- Connects a therapy glove's air hose to its pump unit; the user fits and frees it with one hand.
- Datum: the unit's wall, z outward on the socket's axis.
- Socket: bore 7.2 mm from z = −3.4 to 0.3; mouth 8.4 mm from 1.5 to 5.6; end face at 6.0, 12 mm across.
- Two opposite bayonet slots. After a 44° turn through a 2.6 mm high passage, a 0.4 mm nub locks what sits against the seat at z = 3.9.
- A soft ring, 1.4 mm thick, 6.5 mm bore and 11.5 mm across, sits on this part just outside the socket. Its lip reaches 0.85 mm further toward the socket, is pressed in 0.25 mm by the end face, and so pushes this part outward. A 2.9 mm soft nose on the same piece closes the air passage in storage.
- Hose: 6 mm outside, 4 mm bore, fixed permanently.
- Air from −60 to +145 kPa; 40 N tug on the hose.
- 20,000 a year.

A push, a turn and a tug shape this plug. It is ABS, injection moulded in two halves that form the pins, with a core pin from each end.

The 6.8 mm spigot carries a 4.5 × 1.5 mm O-ring in a 4.8 mm groove. The bore squeezes the ring by about 0.3 mm, or 20%. Two 2.4 mm pins at z = 2.7 pass the slots with 0.2 mm of play. At 40 N each pin sees 20 N / 4.5 mm² = 4.4 MPa in shear.

A 6.8 mm neck from z = 6.6 to 8 holds the soft ring between guide and grip. The grip is 11.5 mm across with four ribs. Inside it the hose is bonded over 7.3 mm; 40 N on that 138 mm² is 0.3 MPa. The air passage narrows from 2.8 mm at the tip to 2.5 mm, so the storage nose fits more tightly as it goes in.

The part in FreeCAD (millimetres):

```python
"""Air plug. A spigot with a groove for a 4.5 x 1.5 O-ring, two bayonet pins, a groove for the soft ring, a ribbed grip, and a socket in which the hose is bonded."""

import FreeCAD as App
import Part
from FreeCAD import Vector

HOSE_D = 6
SOCKET_D = 12
SOCKET_BORE, SOCKET_MOUTH, SOCKET_FLOOR, ORING_Z = 7.2, 8.4, -3.4, -0.8
PLUG_D, PLUG_NECK, PLUG_GRIP, PLUG_END, PLUG_RIB_PITCH = 11.5, 6.8, 8, 17, 2.5
LOCK_PIN_D = 2.4
LOCK_Z = 2.7
LOCK_PLAY = 0.2
LOCK_NUB = 0.4
RING_T = 1.4


def turned(profile):
    """A solid of revolution about z from (radius, z) corners."""
    points = [Vector(r, 0, z) for r, z in profile]
    face = Part.Face(Part.makePolygon(points + points[:1]))
    return face.revolve(Vector(0, 0, 0), Vector(0, 0, 1), 360)


spigot, ribs = SOCKET_BORE / 2 - LOCK_PLAY, []
for k in range(4):
    z = PLUG_GRIP + k * PLUG_RIB_PITCH
    ribs += [(PLUG_D / 2 - 0.3, z), (PLUG_D / 2, z + 0.3), (PLUG_D / 2, z + 1.1), (PLUG_D / 2 - 0.3, z + 1.4), (4.6, z + 1.5), (4.6, z + PLUG_RIB_PITCH - 0.1)]
tip, guide, groove = SOCKET_FLOOR + LOCK_NUB + 0.3, SOCKET_MOUTH / 2 - LOCK_PLAY, PLUG_GRIP - RING_T
part = turned([(0, tip), (spigot - 0.3, tip), (spigot, tip + 0.3), (spigot, ORING_Z - 1), (2.4, ORING_Z - 1), (2.4, ORING_Z + 1), (spigot, ORING_Z + 1),
               (spigot, 0.6), (guide, 1.8), (guide, groove), (PLUG_NECK / 2, groove), (PLUG_NECK / 2, PLUG_GRIP), *ribs[:-2],
               (HOSE_D / 2 + 0.4, PLUG_END), (0, PLUG_END)])
pin_reach = SOCKET_D / 2 - 0.4
pins = Part.makeCylinder(LOCK_PIN_D / 2, 2 * pin_reach, Vector(0, -pin_reach, LOCK_Z), Vector(0, 1, 0))
part = part.fuse(pins).removeSplitter()
bore = turned([(0, tip), (1.4, tip), (1.25, PLUG_GRIP + 1.5), (HOSE_D / 2 + 0.02, PLUG_GRIP + 1.5), (HOSE_D / 2 + 0.1, PLUG_END), (0, PLUG_END)])
part = part.cut(bore)

result = part
Part.show(result)
```
